- Job: hold two roller units above a 152 mm ball that carries and drives a robot. Datum: the ball's centre, z up.
- Rollers: axes along y at x ±29, z 95.5; each sweeps a radius of 25.2 over y ±35.5. Their rear ends run in flanged bearings, 22 mm outside and 6 wide, with the flange's seat at y 39.
- Front: a gear plate on the face y −39, with M5 screws at x ±64.5, z 78 and 118, and 4 mm dowels at x ±64.5, z 98. Before the plate, a gear on each roller's axis sweeps a radius of 28.7 over y −50.5 to −62.5.
- Below: four guide forks on z 16, every 90 degrees, 86.3 from the axis. Each has M5 bolts at ±21.5 and 3 mm pins at ±15.5 across.
- Above: a bracket on z 126, with M5 at x ±70, y ±18.
- Load: 300 N up from the ball, and 160 N of push for seconds.
- Room: radius 92 above z 62.
- Indoors; 300 a year.

Everything here is placed from the ball's centre, so one solid piece holds the positions better than a bolted box. The ball, the flange and the outside are round, which makes this a turned billet. Aluminium 6061 is light and takes threads.

The flange is 190 mm across and 15 thick, so the forks' bolts have their full thread in it. Above it the body narrows to 164 mm, inside the room. Once the pocket is milled, the cavity stays more than 2 mm off the ball.

The blank is then bolted down by its fork holes for milling. The rollers' pocket is 114 mm wide and leaves 2.8 mm beside their sweep. It is 60 mm deep, so its corners have a radius of 8.5 for a stout cutter. It opens to the front, where the gear plate closes it. Its floor runs on forward at z 66, which leaves 0.8 mm under the gears. The rear wall is 8 mm thick, more than the bearings' width. Dowel holes are reamed, because they line up the front bearings with the rear ones.

CAD program (CadQuery, mm):

```python
"""Drive housing."""

import math
import cadquery as cq

BALL_R = 76
CORNER_R = 95
ROLLER_R = 24
ROLLER_X = 29
SQUEEZE = 0.2  # the robot's weight dents the ball by this
ROLLER_Z = math.sqrt((BALL_R + ROLLER_R - SQUEEZE) ** 2 - ROLLER_X**2)
HOUSING_Z, HOUSING_FLANGE, HOUSING_TOP, HOUSING_R, POCKET_X, POCKET_Y, POCKET_Z, POCKET_R = 16, 31, 126, 82, 57, 39, 66, 8.5
REAR_FLAT = 47
REAR_FLAT_Z = 78
GEAR_PLATE_Z = 70
PLATE_SCREW_X, PLATE_SCREW_Z, PLATE_DOWEL_Z = 64.5, (78, 118), 98
GUIDE_AT = BALL_R + 10.3
FORK_SCREW = 21.5
FORK_PIN, SPRING_PIN = 15.5, (3, 16)  # two pins hold each fork on the housing
HAT_FOOT_SCREWS = [(x, y) for x in (-70, 70) for y in (-18, 18)]
PITCH = {3: 0.5, 4: 0.7, 5: 0.8, 6: 1}
PIN_FIT = 0.02  # a dowel's hole is reamed this much under it
SEAT_FIT = 0.01  # bearing seats are M7: this much under the ring


def pin_seat(pin, depth):
    r = (pin - PIN_FIT) / 2
    return drill([(r, 0), (r, -depth)])


def tapped(m, depth):
    r = (m - PITCH[m]) / 2
    return drill([(m / 2, 0), (m / 2, -depth), (r, -depth), (r, -depth - 3 * PITCH[m])])


def drill(wall):
    """The tool for a blind hole, down from the origin; threads are plain, at their major diameter."""
    r, z = wall[-1]
    tip = z - r * math.tan(math.radians(31))
    return cq.Workplane("XZ").polyline([(0, 0), *wall, (0, tip)]).close().revolve(360, (0, 0, 0), (0, 1, 0)).val()


def holes(plane, origin, points, tool):
    return cq.Workplane(plane, origin=origin).pushPoints(points).eachpoint(lambda loc: tool.moved(loc), True)


def around(x):
    """Both sides of each of the four forks."""
    return [p for s in (-x, x) for g in (-GUIDE_AT, GUIDE_AT) for p in ((s, g), (g, s))]


HOUSING_PROFILE = [(BALL_R + 2, HOUSING_Z), (CORNER_R - 1, HOUSING_Z), (CORNER_R, HOUSING_Z + 1), (CORNER_R, HOUSING_FLANGE), (HOUSING_R, HOUSING_FLANGE), (HOUSING_R, HOUSING_TOP - 1), (HOUSING_R - 1, HOUSING_TOP),
                   (0, HOUSING_TOP), (0, GEAR_PLATE_Z), (50, GEAR_PLATE_Z), (50, 62), (70, 40), (BALL_R + 2, 22)]
FORK_BOLTS, FORK_PINS = around(FORK_SCREW), around(FORK_PIN)
PLATE_SCREWS = [(x, z) for x in (-PLATE_SCREW_X, PLATE_SCREW_X) for z in PLATE_SCREW_Z]
PLATE_DOWELS = [(x, PLATE_DOWEL_Z) for x in (-PLATE_SCREW_X, PLATE_SCREW_X)]

housing = cq.Workplane("XZ").polyline(HOUSING_PROFILE).close().revolve(360, (0, 0, 0), (0, 1, 0))

# the rollers' pocket, and the flat for the gear plate
pocket = (
    cq.Workplane("XY", origin=(0, POCKET_Y - 2 * CORNER_R, POCKET_Z))
    .box(2 * POCKET_X, 2 * CORNER_R, HOUSING_TOP, centered=(True, False, False))
    .edges("|Z and >Y")
    .fillet(POCKET_R)
)
front = cq.Workplane("XY", origin=(0, -POCKET_Y - CORNER_R, POCKET_Z)).box(
    2 * CORNER_R, CORNER_R, HOUSING_TOP, centered=(True, False, False)
)
rear = cq.Workplane("XY", origin=(0, REAR_FLAT, REAR_FLAT_Z)).box(
    2 * CORNER_R, CORNER_R, HOUSING_TOP, centered=(True, False, False)
)
housing = housing.cut(pocket).cut(front).cut(rear)

flange = cq.Workplane("XY", origin=(0, 0, HOUSING_Z))
fork_bolts = flange.pushPoints(FORK_BOLTS).circle(5 / 2).extrude(HOUSING_FLANGE - HOUSING_Z)
fork_pins = flange.pushPoints(FORK_PINS).circle(SPRING_PIN[0] / 2).extrude(HOUSING_FLANGE - HOUSING_Z)
bearing_seats = (
    cq.Workplane("XZ", origin=(0, REAR_FLAT, 0))
    .pushPoints([(-ROLLER_X, ROLLER_Z), (ROLLER_X, ROLLER_Z)])
    .circle((22 - SEAT_FIT) / 2)
    .extrude(REAR_FLAT - POCKET_Y)
)

result = (
    housing.cut(fork_bolts)
    .cut(fork_pins)
    .cut(holes("XY", (0, 0, HOUSING_TOP), HAT_FOOT_SCREWS, tapped(5, 9.5)))
    .cut(holes("XZ", (0, -POCKET_Y, 0), PLATE_SCREWS, tapped(5, 11.5)))
    .cut(holes("XZ", (0, -POCKET_Y, 0), PLATE_DOWELS, pin_seat(4, 10)))
    .cut(bearing_seats)
)
```
